The wrist half of a hand-worked robot tool changer needs a body 50 mm across and up to 17 mm thick, 1,000 a year. Its front (z = 0) carries a 2 mm lever plate that turns on it, and takes a 27.95 mm hub sunk 2 mm, with an M5 screw from behind and a 2.5 mm clocking pin (radius 11.8, 100°); four 6.06 mm air shanks on a 12 mm square, with 5 x 1.8 O-rings in grooves 5 mm across; three 7.46 mm studs (radius 20, 0/120/240°), each pushing sideways with 830 N; a 2.5 mm stop pin (radius 18, 80°); an M4 ball plunger (radius 20, 200°); and a latch at 20° with a 5.96 mm post, screwed in by its M4 end, at z −6, 3 mm guide pin at −12 and 2.5 mm lock pin at 0.7. Behind sit a 20 mm spigot, 3 mm dowel (radius 17, 270°) and three M4/M5 screws (radius 20, 60/180/300°); M5 air fittings enter at 40/140/220/320°, an electrical module at 270°, 23 mm out.

Nearly every feature is a hole in a face or the rim, so this is a bar part: 7075-T6, turned, bored from both faces, then drilled round the rim on one indexing fixture. Hard anodising gives the plate and studs a wearing surface. The stud bores are cut at 7.53 mm and the coating closes them to 7.5.

Only the first 1.5 mm of each stud bore guides. Below it, a 7.8 mm undercut 4 mm long lets a tilted tool come out without jamming.

Each shank's O-ring sits in an 8 mm gland. The gap is 1.5 mm for a 1.8 mm cord, a 17% squeeze, and a 30° lead-in eases the ring in. A 2.5 mm cross drilling joins each port to its air way.

The thickness is 15 mm, which leaves 1.5 mm of metal behind the guide pin's hole. An M5 set-screw hole in the rim, at 100°, meets the clocking pin so that its play can be taken up. The ports have flats for sealing washers.

CAD program (CadQuery, mm):

```python
"""Robot body."""

import math
import cadquery as cq

EDGE = 0.3  # chamfer round a face
MOUTH = 0.2  # chamfer at the mouth of a hole
LEAD_IN = 0.4  # chamfer where a part is put into another
RING_LEAD, RING_LEAD_ANGLE = 0.5, 30  # chamfer that eases an O-ring into its bore
DRILL_POINT = 140
PITCH = {3: 0.5, 4: 0.7, 5: 0.8}  # ISO metric coarse
CORE = {d: round(d - p, 1) for d, p in PITCH.items()}
BODY_D = 50
MODULE_FLAT, MODULE_ANGLE = 23, 270  # seat for an electrical module
CIRCLE_R = 20  # studs and mounting holes
STUD_ANGLES, MOUNT_ANGLES = (0, 120, 240), (60, 180, 300)  # on the robot half
MOUNT_THREAD = 5  # tapped M5 for a screw from behind; the core passes an M4 from the front
MOUNT_BORE_D, MOUNT_BORE_DEPTH = 8, 4.5  # for the head of an ISO 4762 M4
PORT_ANGLES, PORT_FLAT = (40, 140, 220, 320), 24.5
PORT_THREAD, PORT_DEPTH, PORT_DRILLED = 5, 6, 7.5  # M5 x 0.8 air port, ISO 16030, for fittings up to 8 across flats
CROSS_D = 2.5  # drilling from a port to its air bore
AIR_PITCH = 12
ROBOT_T, ROBOT_PORT_Z = 15, -7.8
ROBOT_CROSS_DEPTH = 15
STUD_BORE_D, STUD_BORE_DEPTH = 7.53, 10  # left unmasked, the hard anodising closes them to 7.5 H7; they locate the tool and carry its torque
STUD_BORE_LAND, UNDERCUT_D, UNDERCUT_W = 1.5, 7.8, 4  # only the mouth guides, so that a tilted tool doesn't jam
HUB_SEAT_D, HUB_SEAT_DEPTH = 28, 2  # H7
GLAND_D, GLAND_DEPTH = 8, 2.5  # squeezes the shank's O-ring by 17%
AIR_WAY_D, AIR_WAY_DEPTH = 6.2, 7.5  # under the hub seat
PILOT_D, PILOT_DEPTH = 20, 2  # H7 centring recess for the wrist adapter
INDEX_D, INDEX_DEPTH, INDEX_R, INDEX_ANGLE = 3, 4, 17, 270  # H7 for the adapter's ISO 8734 dowel
HUB_SCREW_SEAT = -6.5
HUB_SCREW_CLEAR, HUB_SCREW_BORE = 5.5, 9
SET_SCREW_D, SET_SCREW_ANGLE, SET_SCREW_Z = 5, 100, -5.5
SET_SCREW_TAPPED = 11
SET_SCREW_DRILLED = 12.4
PIN_HOLE_D = 2.48
STOP_R, STOP_ANGLE = 18, 80
STOP_HOLE_DEPTH = 6
CLOCK_R = 11.8
CLOCK_HOLE_D, CLOCK_HOLE_DEPTH = 2.53, 8.5  # a slip fit in the body
DETENT_ANGLE = 200
PLUNGER_WAY_D, PLUNGER_WAY_DEPTH = 4.5, 6
LATCH_ANGLE = 20
POST_Z = -6
GUIDE_Z = -12
PIN_WAY_W, PIN_WAY_DEPTH, PIN_WAY_END = 2.7, 0.7, 21.5  # groove in the body for the lock pin
GUIDE_HOLE_D, GUIDE_HOLE_DEPTH = 2.98, 6
POST_BORE_D = 6
POST_SEAT = 24
POST_THREAD = 4
POST_TAPPED, POST_DRILLED = 9.9, 11.1  # from the rim
BALL_PLUNGER_D = 4  # thread, M


def polar(r, angle):
    return r * math.cos(math.radians(angle)), r * math.sin(math.radians(angle))


def on_circle(r, angles, z=0):
    return [cq.Location((*polar(r, a), z)) for a in angles]


def air_places(z=0):
    return [cq.Location((x * AIR_PITCH / 2, y * AIR_PITCH / 2, z)) for x, y in ((1, 1), (-1, 1), (-1, -1), (1, -1))]


def radial(angle, r, z):
    """A place on the rim, with its z pointing outward."""
    return cq.Location(cq.Plane(origin=(*polar(r, angle), z), xDir=(0, 0, -1), normal=(*polar(1, angle), 0)))


def from_behind(x, y, z):
    return cq.Location(cq.Plane(origin=(x, y, z), xDir=(1, 0, 0), normal=(0, 0, -1)))


def stepped_hole(*steps, mouth=MOUTH, lead=45, point=None):
    """A hole down from z = 0, as steps of (diameter, depth), with a chamfer at its mouth and a flat floor or a drill's point."""
    r, wide = steps[0][0] / 2, mouth * math.tan(math.radians(lead))
    points = [(0, 1), (r + wide, 1), (r + wide, 0), (r, -mouth)] if mouth else [(0, 0), (r, 0)]
    for (d, depth), (next_d, _) in zip(steps, steps[1:]):
        points += [(d / 2, -depth), (next_d / 2, -depth)]
    d, depth = steps[-1]
    points += [(d / 2, -depth), (0, -depth - (d / 2 / math.tan(math.radians(point / 2)) if point else 0))]
    return cq.Workplane("XZ").polyline(points).close().revolve(360, (0, 0, 0), (0, 1, 0))


def cut(part, places, hole):
    for place in places:
        part = part.cut(hole.val().moved(place))
    return part


def body_blank():
    blank = cq.Workplane("XY").circle(BODY_D / 2).extrude(-ROBOT_T)
    for r, angle in [(MODULE_FLAT, MODULE_ANGLE)] + [(PORT_FLAT, a) for a in PORT_ANGLES]:
        flat = (
            cq.Workplane("XY")
            .box(5, BODY_D / 2, ROBOT_T, centered=(False, True, False))
            .translate((r, 0, -ROBOT_T))
            .rotate((0, 0, 0), (0, 0, 1), angle)
        )
        blank = blank.cut(flat)
    return blank.faces("|Z").edges().chamfer(EDGE)


def air_port():
    return stepped_hole((PORT_THREAD, PORT_DEPTH), (CORE[PORT_THREAD], PORT_DRILLED), point=DRILL_POINT)


def pin_way():
    return (
        cq.Workplane("XY")
        .pushPoints([polar(BODY_D / 2, LATCH_ANGLE)])
        .slot2D(BODY_D - 2 * PIN_WAY_END + PIN_WAY_W, PIN_WAY_W, LATCH_ANGLE)
        .extrude(-PIN_WAY_DEPTH)
    )


rim = BODY_D / 2
body = body_blank()

# Mating face
body = cut(body, on_circle(0, [0]), stepped_hole((HUB_SEAT_D, HUB_SEAT_DEPTH), (HUB_SCREW_CLEAR, ROBOT_T), mouth=EDGE))
body = cut(body, air_places(-HUB_SEAT_DEPTH), stepped_hole((GLAND_D, GLAND_DEPTH), (AIR_WAY_D, AIR_WAY_DEPTH), mouth=RING_LEAD, lead=RING_LEAD_ANGLE, point=DRILL_POINT))
body = cut(body, on_circle(CIRCLE_R, STUD_ANGLES), stepped_hole((STUD_BORE_D, STUD_BORE_LAND), (UNDERCUT_D, STUD_BORE_LAND + UNDERCUT_W), (STUD_BORE_D, STUD_BORE_DEPTH), mouth=EDGE))
body = cut(body, on_circle(CIRCLE_R, MOUNT_ANGLES), stepped_hole((MOUNT_BORE_D, MOUNT_BORE_DEPTH), (MOUNT_THREAD, ROBOT_T)))
body = cut(body, on_circle(STOP_R, [STOP_ANGLE]), stepped_hole((PIN_HOLE_D, STOP_HOLE_DEPTH), mouth=EDGE))
body = cut(body, on_circle(CLOCK_R, [SET_SCREW_ANGLE], -HUB_SEAT_DEPTH), stepped_hole((CLOCK_HOLE_D, CLOCK_HOLE_DEPTH), point=DRILL_POINT))
body = cut(body, on_circle(CIRCLE_R, [DETENT_ANGLE]), stepped_hole((BALL_PLUNGER_D, ROBOT_T), mouth=0))
body = body.cut(pin_way())

# Wrist face
body = cut(body, [from_behind(0, 0, -ROBOT_T)], stepped_hole((PILOT_D, PILOT_DEPTH), (HUB_SCREW_BORE, ROBOT_T + HUB_SCREW_SEAT), mouth=LEAD_IN))
body = cut(body, [from_behind(*polar(INDEX_R, INDEX_ANGLE), -ROBOT_T)], stepped_hole((INDEX_D, INDEX_DEPTH), mouth=EDGE, point=DRILL_POINT))
body = cut(body, [from_behind(*polar(CIRCLE_R, DETENT_ANGLE), -ROBOT_T)], stepped_hole((PLUNGER_WAY_D, PLUNGER_WAY_DEPTH), mouth=EDGE, point=DRILL_POINT))

# Rim
ports = [radial(a, PORT_FLAT, ROBOT_PORT_Z) for a in PORT_ANGLES]
body = cut(body, ports, air_port())
body = cut(body, ports, stepped_hole((CROSS_D, ROBOT_CROSS_DEPTH), mouth=0, point=DRILL_POINT))
body = cut(body, [radial(SET_SCREW_ANGLE, rim, SET_SCREW_Z)], stepped_hole((SET_SCREW_D, SET_SCREW_TAPPED), (CORE[SET_SCREW_D], SET_SCREW_DRILLED), mouth=EDGE, point=DRILL_POINT))
body = cut(body, [radial(LATCH_ANGLE, rim, POST_Z)], stepped_hole((POST_BORE_D, rim - POST_SEAT), (POST_THREAD, POST_TAPPED), (CORE[POST_THREAD], POST_DRILLED), mouth=EDGE, point=DRILL_POINT))
body = cut(body, [radial(LATCH_ANGLE, rim, GUIDE_Z)], stepped_hole((GUIDE_HOLE_D, GUIDE_HOLE_DEPTH), mouth=EDGE))

result = body
```
